A robot's wheel rocker is held level by preloaded coil springs, and each spring needs a part that keeps its preload and passes its force to a 6 mm steel peg on the rocker. Heights count from the face on which the spring stands: the shelf below is 4 mm thick with a 5.2 mm hole; the spring is 19 mm outside, 13.4 mm inside and 33 mm long at 196 N, with a rate of 24.5 N/mm; the peg lies across it with its axis at 40 mm. The peg pushes down by up to 6.2 mm and slides about 2 mm sideways as it does so. The rest height must be adjustable with spanners to meet the peg, in rain and grit. Yearly need: 240.

A bolt through the spring does it: the head presses on the peg, and a lock nut under the shelf holds the preload. When the peg pushes, the nut simply leaves the shelf.

The 5 mm stem then never carries more than about 196 N, or 14 MPa in an M5 thread. It reaches 7 mm below the shelf, enough for the nut, and its 8.5 mm of thread runs on into the shelf's hole for adjustment.

The head is a hexagon 17 mm across flats and 4 mm thick. It bears on the spring's end coil, gives the peg room to slide, and takes a spanner. A 12 mm spigot, 3 mm long, centres it in the spring.

At full travel the peg presses with 196 + 24.5 × 6.2 = 348 N while it slides, so I choose 7075 with a hard-anodised surface. It is turned from hexagon bar, which leaves the flats ready made.

CAD program (build123d, mm):

```python
"""Plunger. Its nut, reached by a spanner from the side, sets its head against the peg; the peg presses on from there."""

from build123d import *

SHELF_T = 5
SPRING_WIRE = 2.8
SPRING_D = 19
SPRING_L = 33
SPRING_SINK = 1
STEM_D = 5
STEM_OUT = 7
PLUNGER_FLATS = 17
PLUNGER_HEAD = 4


def outline(points, plane=Plane.XY, rounds=()):
    """A closed polygon; rounds gives (corner number, radius)."""
    with BuildSketch(plane) as sketch:
        Polygon(*points, align=None)
        for number, radius in rounds:
            fillet(sketch.vertices().sort_by_distance((*points[number], 0))[0], radius)
    return sketch.sketch


def turned(points, mode=Mode.ADD):
    """The profile (radius, z) revolved about z."""
    revolve(outline(points, Plane.XZ), Axis.Z, mode=mode)


def hexagon(flats, low, high):
    with BuildSketch(Plane.XY.offset(low)) as sketch:
        RegularPolygon(flats / 2, 6, major_radius=False)
    extrude(sketch.sketch, high - low)


STEM_END, PLUNGER_SPIGOT = SPRING_SINK - SHELF_T - STEM_OUT, SPRING_D / 2 - SPRING_WIRE - 0.7
PLUNGER_PROFILE = [(0, STEM_END), (STEM_D / 2 - 0.6, STEM_END), (STEM_D / 2, STEM_END + 0.6), (STEM_D / 2, SPRING_L - 3), (PLUNGER_SPIGOT - 0.5, SPRING_L - 3), (PLUNGER_SPIGOT, SPRING_L - 2.5),
                   (PLUNGER_SPIGOT, SPRING_L), (0, SPRING_L)]

with BuildPart() as plunger:
    turned(PLUNGER_PROFILE)
    hexagon(PLUNGER_FLATS, SPRING_L, SPRING_L + PLUNGER_HEAD)

result = plunger.part
```
